A catapult's pusher has to find a firm face under the aircraft. That face belongs to a part held between two rails.

- The rails are 6 thick and 54 apart, face to face. Each has two 5.5 mm holes, 26 apart along the push and level with each other; M5 screws reach 10 past the inner face.
- The pusher is 50 wide. It presses square on the part's rear face, midway between the rails, in line with the holes.
- Force: up to 2.94 kN at every launch, with a knock at the start.
- The rear face must lie 22 behind the middle of the holes.
- Height: no more than the rails' 18.
- Thirty a year.
- Grit, rain, and steel against the face.

The pusher needs a flat edge 50 mm wide and the rails need threads in the part's sides. A rectangle of 10 mm 6061-T6 plate gives both. It is laser-cut, then drilled and tapped from each side.

It is 54 wide, to fit between the rails, and 44 long, so the rear edge lies 22 behind the middle. Corner radii of 2 mm leave exactly 50 mm of flat edge. The pressure there is 2,943 / (50 x 10) = 5.9 MPa, low enough for repeated knocks.

Ten millimetres also leave 2.5 mm above and below an M5 thread in the edge. The four threads are 12 deep and carry 736 N each. Two on each side keep the plate from turning if the pusher meets it off centre. As a beam between the rails it is 44 deep and hardly bends.

The model, in CadQuery:

```python
"""Launch plate."""

import math
import cadquery as cq

PITCHES = {2: 0.4, 2.5: 0.45, 3: 0.5, 4: 0.7, 5: 0.8, 6: 1, 10: 1.5}  # ISO coarse threads
KEEL_HALF = 27
KEEL_SCREW_X = 13
LAUNCH_PLATE = (44, 10)


def tapped(d, depth, plane, spots):
    """Cutters for blind threads along the plane's normal, and their tap drill's further depth."""
    return (
        plane.pushPoints(spots)
        .circle(d / 2)
        .extrude(depth)
        .pushPoints(spots)
        .circle((d - PITCHES[d]) / 2)
        .extrude(drilled_depth(d, depth))
    )


def drilled_depth(d, depth):
    return depth + math.ceil(6 * PITCHES[d]) / 2


KEEL_TAP_DEPTH = 12
KEEL_TAPS = [(KEEL_SCREW_X, 0), (-KEEL_SCREW_X, 0)]


def keel_bar(length, height):
    bar = cq.Workplane("XY").box(length, 2 * KEEL_HALF, height).edges("|Z").fillet(2)
    edge = cq.Workplane("XZ", origin=(0, KEEL_HALF, 0))
    taps = tapped(5, KEEL_TAP_DEPTH, edge, KEEL_TAPS)
    return bar.cut(taps).cut(taps.mirror("XZ"))


def make_launch_plate():
    """The launcher's carriage pushes on its rear edge."""
    return keel_bar(*LAUNCH_PLATE)


result = make_launch_plate()
```
